This is the lower half of a folding two-blade propeller hub. Heights are from the motor's seat.

- Motor: seat 48 mm across with four M4 threads on a 26 mm circle and a centring pin 10 mm in diameter, 11 high. Outside the seat the motor's cover lies 4 mm lower.
- Blades: pivots 42 mm either side of the shaft; roots 10 mm thick and 26 wide with round ends, a 24 x 1.6 mm washer above and below; each must fold at least 130° both ways
- Pivot screws, from below: head 13 x 5.5 mm, ground shank 8 x 20 mm
- A 4 mm upper plate closes the hub under the same four screws
- Pull per blade 3.9 kN at 5,000 rpm; or 2.5 kN with 96 N of lift 280 mm beyond the pivot
- 600 a year, outdoors in spray

Base plate and spacer are one piece, milled from 6061 bar in two set-ups, so the blade gap depends on a single machined height. The plate is 7 mm thick, and a 36 mm boss rises 13.2 mm above it: root plus two washers. The boss also stops the blades, at 132°.

A screw head 5.5 mm high would hit the motor's cover. Recesses 3.5 mm deep leave it 2 mm proud in the 4 mm gap.

That leaves 3.5 mm of plate round each shank. Lift adds 27 N m / 16.6 mm = 1.6 kN to half the pull, 2.9 kN in all. The arm, 24 mm wide like the washers, has 93 mm² left at the pivot, so 31 MPa; the shank bears at 103 MPa.

A 44 mm waist with 12 mm fillets joins the arms round the screws. The 10 mm bore centres the hub on the motor.

CAD program (CadQuery, mm):

```python
"""Hub base."""

import cadquery as cq

CLEAR = {3: 3.4, 4: 4.5, 5: 5.5, 6: 6.6}
PILOT_D = 10
HUB_T = 7
HUB_BOSS_D = 36
HUB_WAIST_D = 44
HUB_CIRCLE = 26
PIVOT = 42
ROOT_W = 26
ROOT_T = 10
BLADE_WASHER = 1.6
PIVOT_D = 8
PIVOT_RECESS = (13.5, 3.5)
HUB_W = ROOT_W - 2  # the washers are as wide: they carry the blade's bending
HUB_GAP = ROOT_T + 2 * BLADE_WASHER


def hub_plate():
    waist = cq.Workplane("XY").circle(HUB_WAIST_D / 2).extrude(HUB_T)
    return (
        cq.Workplane("XY")
        .slot2D(2 * PIVOT + HUB_W, HUB_W)
        .extrude(HUB_T)
        .union(waist)
        .edges("|Z")
        .filter(lambda e: abs(e.Center().x) < HUB_WAIST_D / 2 and abs(e.Center().y) > 1)
        .fillet(12)
    )


def make_hub_base():
    boss = cq.Workplane("XY").circle(HUB_BOSS_D / 2).extrude(HUB_T + HUB_GAP)
    return (
        hub_plate()
        .union(boss)
        .faces(">Z")
        .workplane(origin=(0, 0, 0))
        .hole(PILOT_D)
        .faces(">Z")
        .workplane(origin=(0, 0, 0))
        .polarArray(HUB_CIRCLE / 2, 45, 360, 4)
        .hole(CLEAR[4])
        .faces("<Z")
        .workplane(origin=(0, 0, 0))
        .pushPoints([(PIVOT, 0), (-PIVOT, 0)])
        .cboreHole(PIVOT_D, *PIVOT_RECESS)
    )


result = make_hub_base()
```
